- Holds a 3.05 mm microscope grid by its rim on the tip of a sample holder, while plasma cleans both faces.
- Datum: the holder's tip, on its centre line.
- The tip is a flat blade, 6.6 mm wide on top and 18 mm long, with a step up behind it.
- The grid lies 5 mm from the tip in a seat 0.3 mm deep, over a 2.2 mm through hole. A washer of 3 x 2.2 x 0.3 mm lies on it and stands proud by the grid's thickness.
- An M2 thread sits 13 mm from the tip; its screw has a 3.8 mm head, 2 mm high.
- The blade's top is 1.2 mm above the holder's axis, and everything on it must pass through a 12 mm bore.
- Changing a grid: tweezers and a small key; the screw stays in.
- Oxygen plasma, vacuum, up to 150 °C.
- 120 a year.

Grids are thin and easily bent, so the clamp should press the washer flat on the rim and leave the middle open. A flat strip under one screw does this. It is laser cut from 0.5 mm stainless 304, which needs no coating in oxygen at 150 °C, then tumbled so that no burr holds it off the washer, and passivated.

The strip is 13 mm long and 5 mm wide with round ends. Its 2.2 mm window matches the hole in the blade and covers (3 - 2.2) / 2 = 0.4 mm of the washer all round. A second 2.2 mm hole, 8 mm behind, takes the M2 screw.

When the screw is eased, the strip swings aside and stays on the holder. Its rear end turns on a 2.5 mm radius and clears the step behind the blade by 2.5 mm.

With the screw's head on top, the stack reaches 4.2 mm from the holder's axis, inside the 6 mm radius of the bore.

CAD program (FreeCAD, mm):

```python
"""Grid clamp. Keeps the grid in its seat by the rim; it swings aside when its screw is eased.

The origin is the grid's centre on the blade's top, 5 mm behind the holder's tip and 1.2 mm above its axis; x runs away from the tip.
"""

import FreeCAD as App
import Part
from FreeCAD import Vector

CLEAR = {2: 2.2, 3: 3.4, 4: 4.5, 5: 5.5, 6: 6.6, 8: 9}
GRID_HOLE = 2.2
GRID_CLAMP_W, GRID_CLAMP_T, GRID_SCREW = 5, 0.5, 8  # the screw lies so far behind the grid


def drill(shape, point, d, depth):
    return shape.cut(Part.makeCylinder(d / 2, depth, point))


r = GRID_CLAMP_W / 2
outline = Part.Wire([
    Part.LineSegment(Vector(0, -r, 0), Vector(GRID_SCREW, -r, 0)).toShape(),
    Part.Arc(Vector(GRID_SCREW, -r, 0), Vector(GRID_SCREW + r, 0, 0), Vector(GRID_SCREW, r, 0)).toShape(),
    Part.LineSegment(Vector(GRID_SCREW, r, 0), Vector(0, r, 0)).toShape(),
    Part.Arc(Vector(0, r, 0), Vector(-r, 0, 0), Vector(0, -r, 0)).toShape(),
])
clamp = Part.Face(outline).extrude(Vector(0, 0, GRID_CLAMP_T))
clamp = drill(clamp, Vector(0, 0, 0), GRID_HOLE, GRID_CLAMP_T)
clamp = drill(clamp, Vector(GRID_SCREW, 0, 0), CLEAR[2], GRID_CLAMP_T)

result = clamp
Part.show(result)
```
